One end third of a curved observatory roof needs its weather skin, over ribs 25 mm wide whose centres lie at y = -486, -1 and 499 mm from the panel's middle; the roof ends at y = -498.5 and the next panel begins at y = 500. From the ridge the ribs' backs run 469 mm flat, then bend through 84° at a radius of 834 mm, and the skin ends 50 mm below the bend. Beams along ridge and eave take 4.8 mm screws at y = -400, 0 and 400, each row 25 mm in from the skin's edge, and an M8 lifting eye passes through at y = -486, 134 mm from the ridge edge; gusts pull with 1 kPa, and 24 are made a year.

The skin must lie on the ribs without strain, because suction already pulls it off. I use 0.8 mm galvanised steel DX51D, laser-cut with all its holes, then rolled to the ribs' radius. Sprung on flat, it would pull at the bond for its whole life.

The width is 998 mm, which leaves a 1 mm joint over the shared rib for sealant. The sheet is about 1.74 m long when flat: 469 mm, an arc of 1224 mm, and 50 mm.

An elastic bond on the ribs carries the wind. The middle rib holds about 0.5 m of skin, so 1 kPa gives 500 N per metre, or 0.02 MPa over its 25 mm.

Three 6 mm holes at each end take the beam screws. One 9 mm hole passes the lifting eye. It sits near one edge, so the panel has a hand.

CAD program (build123d, mm):

```python
"""Mirrored end panel."""

import itertools
import math
from build123d import *

UP = (0, 0, 1)
EAST = (1, 0, 0)
REAR = (0, 1, 0)


def sin(a):
    return math.sin(math.radians(a))


def cos(a):
    return math.cos(math.radians(a))


def tan(a):
    return math.tan(math.radians(a))


def pm(*values):
    """Each value, minus and plus."""
    return [s * v for v in values for s in (-1, 1)]


def polar(r, a, centre=(0, 0)):
    return (centre[0] + r * cos(a), centre[1] + r * sin(a))


def grid(*axes):
    return list(itertools.product(*axes))


def on_top(points, z=0):
    """Sites for holes and screws on the face at height z. A site's z points out of the work."""
    return [Pos(x, y, z) for x, y in points]


def facing(way, points):
    return [Plane(p, z_dir=way).location for p in points]


def within(frames, places):
    return [frame * place for frame in frames for place in places]


CLEAR = {3: 3.4, 4: 4.5, 4.2: 5, 4.8: 6, 5: 5.5, 6: 6.6, 6.3: 7, 8: 9, 10: 11, 12: 13.5, 14: 16, 16: 17, 20: 24}
SKIN = 0.8
ARC_CENTRE = (390, 100)
ARC_R = 835
CROWN_SLOPE = 6
SHELL_IN, SHELL_T, SHELL_BAR = 1472.5, 25, 50
RIB_R = ARC_R - SKIN
SHELL_L = ARC_CENTRE[0] + RIB_R
RIBS, PANEL_W, PANELS = [0, *pm(500, 1000, SHELL_IN + SHELL_T / 2)], 998, (-999, 0, 999)
CROWN_POINT = polar(RIB_R, 90 - CROWN_SLOPE, ARC_CENTRE)
CROWN = Pos(CROWN_POINT[0], 0, CROWN_POINT[1]) * Rot(0, CROWN_SLOPE, 0)  # x down the flat of the roof, z out of the ribs
RIDGE = -469  # where the flat of the roof ends
RIDGE_BEAM, EAVE_UP = RIDGE + SHELL_BAR / 2, 1.5 * SHELL_BAR
PANEL_SCREWS = (-400, 0, 400)
EYE_AT = -335


def drill(sites, d, depth=None):
    """Holes through everything, or so deep."""
    with Locations(sites):
        Hole(d / 2, depth)


def folded(corners, t, radius):
    """The section of a bent sheet, from the corners of its middle line and the inside radius (one, or one for each bend)."""
    spots = [Vector(*c) for c in corners]
    ways = [(b - a).normalized() for a, b in zip(spots, spots[1:])]
    lefts = [Vector(-w.Y, w.X) for w in ways]
    radii = radius if isinstance(radius, list) else [radius] * (len(spots) - 2)
    edges, ends = [], []
    for side in pm(t / 2):
        last = first = spots[0] + lefts[0] * side
        for k, r in enumerate(radii):
            turn = math.degrees(math.atan2(ways[k].cross(ways[k + 1]).Z, ways[k].dot(ways[k + 1])))
            back = (r + t / 2) * tan(abs(turn) / 2)
            a, b = spots[k + 1] - ways[k] * back + lefts[k] * side, spots[k + 1] + ways[k + 1] * back + lefts[k + 1] * side
            edges += [Edge.make_line(last, a)] if (a - last).length > 1e-6 else []
            edges.append(Edge.make_tangent_arc(a, ways[k], b))
            last = b
        edges.append(Edge.make_line(last, spots[-1] + lefts[-1] * side))
        ends.append((first, spots[-1] + lefts[-1] * side))
    return Face(Wire(edges + [Edge.make_line(a, b) for a, b in zip(*ends)]))


def pull(section, way, start, end):
    """Extrudes a section along x, y or z from start to end. It is drawn in (y, z), (x, z) or (x, y)."""
    plane = {"x": Plane.YZ.offset(start), "y": Plane.XZ.offset(-start), "z": Plane.XY.offset(start)}[way]
    extrude(plane * section, amount=end - start, dir={"x": EAST, "y": REAR, "z": UP}[way])


def roof_line(r, low, ridge):
    """Corners of the roof's line at radius r: from this height at the eave to this place on the flat."""
    eave, touch = ARC_CENTRE[0] + r, polar(r, 90 - CROWN_SLOPE, ARC_CENTRE)
    return [(eave, low), (eave, ARC_CENTRE[1] + r * tan(45 - CROWN_SLOPE / 2)), polar(ridge, -CROWN_SLOPE, touch)]


eye = -1

with BuildPart() as p:
    pull(folded(roof_line(RIB_R + SKIN / 2, SHELL_BAR, RIDGE), SKIN, RIB_R), "y", *pm(PANEL_W / 2))
    drill(within([CROWN], on_top(grid([RIDGE_BEAM], PANEL_SCREWS))) + facing(EAST, grid([SHELL_L], PANEL_SCREWS, [EAVE_UP])), CLEAR[4.8], 5)
    if eye:
        drill([CROWN * Pos(EYE_AT, eye * (RIBS[-1] - PANELS[-1]))], CLEAR[8], 5)

result = p.part
```
